The elbow's ball screw swings on a fork in front of the robot's turntable, and this part holds the fork's far end. Measure forward from the waist axis and up from the floor. The turntable's lug has a side face 50 mm off the middle plane, with M12 threads at (270, 578), (270, 628) and (240, 603) and 12 mm dowel holes at (246, 573) and (246, 631).

The fork's steel bar ends in that same plane, from 308 to 346 forward and about 30 high round 499. The screw's axis is 395 forward. It thrusts 15.5 kN up or down at peak, half of it on this side. An M12 × 1 switch must look inward at (337, 531).

Fixed parts pass close by as the turntable swings: a block out to radius 281, from 493 to 543 high, and a cable box up to 480. Indoors, dusty. 30 a year.

The part has to reach from the lug over the fixed block and down to the fork, so it becomes a cranked plate. I cut it by laser from 25 mm S235, which welds well to the fork's bar. The holes are drilled and reamed after welding, so that they match the lug.

The upper limb starts at 555, 12 above the block. The leg lies from 288 to 354 forward, outside the block's radius, and ends at 482, just above the cable box.

The leg is weakest at the switch's hole. The middle of what remains there lies 78 mm from the screw, and its modulus is about 13,700 mm³: 7,750 × 78 / 13,700 = 44 MPa, plus 6 MPa of direct load. A 20 mm radius eases the inner corner, and an 80 mm one takes off the idle outer corner.

Three clearance holes take M12 bolts, and two 12 mm dowels carry the thrust. The plate is thick enough to take the switch's thread directly.

The part in FreeCAD (millimetres):

```python
"""Far ear, lying as cut: the face on the lug at z = 0, the outer face up. From the waist axis forward is -x; heights from the floor are drawn along y, and the mirroring at the end turns them to -y."""

import FreeCAD as App
import Part
from FreeCAD import Vector

CLEARANCE = {3: 3.4, 4: 4.5, 5: 5.5, 6: 6.6, 8: 9, 10: 11, 12: 13.5, 16: 17.5}
SWITCH_THREAD = 12
EAR_BOLTS = [(-270, 578), (-270, 628), (-240, 603)]
EAR_DOWELS, EAR_DOWEL = [(-246, 573), (-246, 631)], (12, 40)  # they carry the elbow screw's thrust
EAR_THICK, EAR_BACK, EAR_FRONT, EAR_NOSE, EAR_Z = 25, -225, -288, -354, (482, 555, 646)  # the plate reaches over the fixed block, and ends above the cable box and behind the screw's axis
EAR_BROW_R, EAR_THROAT_R = 80, 20
EAR_SWITCH = (-337, 531)  # in the leg, above the fork's bar


def blended(solid, corners, radius):
    """A plate with its upright edges at the given corners rounded."""
    edges = [
        e for e in solid.Edges
        if any(e.CenterOfMass.distanceToPoint(Vector(x, y, EAR_THICK / 2)) < 0.01 for x, y in corners)
    ]
    return solid.makeFillet(radius, edges)


def bores(pattern, d, depth):
    """A cylinder to cut at each point of a pattern."""
    return [Part.makeCylinder(d / 2, depth, Vector(x, y, 0)) for x, y in pattern]


def ear_plate():
    bottom, throat, top = EAR_Z
    points = [(EAR_NOSE, bottom), (EAR_FRONT, bottom), (EAR_FRONT, throat), (EAR_BACK, throat), (EAR_BACK, top), (EAR_NOSE, top)]
    outline = Part.makePolygon([Vector(x, y, 0) for x, y in points + points[:1]])
    plate = Part.Face(outline).extrude(Vector(0, 0, EAR_THICK))
    for corner, radius in (((EAR_NOSE, top), EAR_BROW_R), ((EAR_FRONT, throat), EAR_THROAT_R)):
        plate = blended(plate, [corner], radius)
    return blended(plate, [(EAR_NOSE, bottom), (EAR_FRONT, bottom), (EAR_BACK, throat), (EAR_BACK, top)], 8)


ear = ear_plate().cut(
    bores(EAR_BOLTS, CLEARANCE[12], EAR_THICK)
    + bores(EAR_DOWELS, EAR_DOWEL[0], EAR_THICK)
    + bores([EAR_SWITCH], SWITCH_THREAD, EAR_THICK)
)

result = ear.mirror(Vector(0, 0, 0), Vector(0, 1, 0))
Part.show(result)
```
